Between a burette's handwheel pinion and its reduction gear sits a wheel that only reverses the direction, so that rolling the handwheels away from the user fills the pump. It turns freely on a fixed 6 mm stainless dowel between two plastic cheeks 9.7 mm apart, and meshes with a 17-tooth steel pinion at 13.6 mm and a 35-tooth brass gear at 20.8 mm between centres, both of module 0.8, 20° pressure angle and 7 mm face width, starting about 0.4 mm from the same cheek. The drive is greased and slow, turned by hand at a few seconds a turn, but a user may force the pinion with 1.5 N m. Yearly number: 2,000.

The wheel runs on a stainless pin and against a stainless pinion, where a third stainless piece could gall. I make it of C360 brass, which slides well on steel with grease and cuts cleanly; it is turned, then hobbed.

The two centre distances call for 17 teeth. Forcing the drive puts 1,500 / 6.8 = 220 N on a tooth, and 220 / (7 x 0.8 x 0.30) = 130 MPa at its root, well below what drawn brass bar bears.

It is 9 mm wide, 2 mm more than its partners. That nearly fills the room between the cheeks, so they keep it in place without washers or clips, and it gives the bore more length. The two tooth forces together can't exceed 470 N on the pin, which is 470 / (6 x 9) = 9 MPa.

The bore is 6.03 mm, so the wheel turns freely on the dowel with little wobble. The teeth are 0.05 mm thin for backlash. No hub is needed, as nothing is pinned to it.

The part in OpenSCAD (millimetres):

```openscad
// Idler.

$fn = 96;

MODULE = 0.8;
PRESSURE_ANGLE = 20;
BACKLASH = 0.05;
PINION_TEETH = 17;
IDLER_L = 9;
IDLER_BORE = 6.03;

FLANK_STEPS = 12;
eps = 0.01;

// Involute function, in degrees.
function involute(angle) = tan(angle) * 180 / PI - angle;

// Points of the arc from p through q to s.
function arc(p, q, s) =
    let (
        b = q - p,
        c = s - p,
        centre = p + [c.y * (b * b) - b.y * (c * c), b.x * (c * c) - c.x * (b * b)] / (2 * cross(b, c)),
        r = norm(p - centre),
        start = atan2(p.y - centre.y, p.x - centre.x),
        end = atan2(s.y - centre.y, s.x - centre.x),
        sweep = (end - start + 540) % 360 - 180
    )
    [for (i = [0 : FLANK_STEPS])
        let (a = start + sweep * i / FLANK_STEPS)
        centre + r * [cos(a), sin(a)]];

// The outline of a spur wheel.
module toothed(teeth) {
    pitch = MODULE * teeth / 2;
    base = pitch * cos(PRESSURE_ANGLE);
    root = pitch - 1.25 * MODULE;
    tip = pitch + MODULE;
    half_tooth = (PI * MODULE / 2 - BACKLASH) / (2 * pitch) * 180 / PI;

    function flank(r, side, middle) =
        let (
            angle = acos(min(base / r, 1)),
            a = middle + side * (half_tooth + involute(PRESSURE_ANGLE) - involute(angle))
        )
        r * [cos(a), sin(a)];

    step = 360 / teeth;
    polygon([
        for (i = [0 : teeth - 1])
            let (a = i * step)
            each concat(
                arc(flank(root, -1, a), flank(pitch, -1, a), flank(tip, -1, a)),
                arc(flank(tip, 1, a), flank(pitch, 1, a), flank(root, 1, a))
            )
    ]);
}

difference() {
    linear_extrude(IDLER_L) toothed(PINION_TEETH);
    translate([0, 0, -eps]) cylinder(d = IDLER_BORE, h = IDLER_L + 2 * eps);
}
```
